We need the seat for each end of a dinosaur figure's two steel legs: two on the buried base, two under the hips, 48 a year. Take the leg's axis as datum.

- The leg ends in a flange 210 across and 15 thick, with a 90 hole in its middle and eight 15 holes on a circle of 170, the first at 22.5° to the figure's length.
- It is held by M12 × 30 bolts of grade 8.8 on 2.5 washers. Only the flange's side can be reached: behind lie the concrete pad or the closed trunk.
- Your part joins two parallel beams that run across the figure, centred 125 before and behind the axis. They are 50 wide in the base and 40 wide at the hips.
- In the left leg a 19 mm cable passes through the middle.
- On the base, the part's top must lie 15 above the beams.

A gust brings up to 7 kN m through the joint. Outdoors, partly in soil.

Nobody can hold a nut behind this joint, so the plate itself is tapped M12 in eight places. The gust pulls the outermost bolt with about 4 × 7 / (8 × 0.17) = 21 kN. Of the 30 mm bolt, 17.5 is used by washer and flange, so 12.5 mm engages in the 15 plate and nothing sticks out behind.

I cut it by laser from S355 and tap it after welding, so that heat can't pull the threads. The length of 290 ends flush with the outer faces of the hip beams; on the base it laps each 50 beam by 45 and leaves a 5 mm ledge for the weld. The width of 220 leaves 5 mm beyond the flange at each side. The holes stay inside the beams' inner faces, so no bolt meets a beam. The 90 hole matches the flange's and passes the cable. One plate serves all four places.

The part in CadQuery (millimetres):

```python
"""Tapped plate. Under each foot and at each hip; tapped M12."""

import math
import cadquery as cq

TAPPED_PLATE = (290, 220, 15)
LEG_WAY = 90
LEG_BOLT = 12
BOLT_CIRCLE = 170
LEG_BOLTS = [(BOLT_CIRCLE / 2 * math.cos(a), BOLT_CIRCLE / 2 * math.sin(a)) for a in (math.radians(22.5 + 45 * k) for k in range(8))]

result = (
    cq.Workplane("XY")
    .box(*TAPPED_PLATE, centered=(True, True, False))
    .edges("|Z")
    .fillet(10)
    .faces(">Z")
    .workplane(origin=(0, 0, 0))
    .pushPoints(LEG_BOLTS)
    .hole(LEG_BOLT)
    .faces(">Z")
    .workplane(origin=(0, 0, 0))
    .hole(LEG_WAY)
)
```
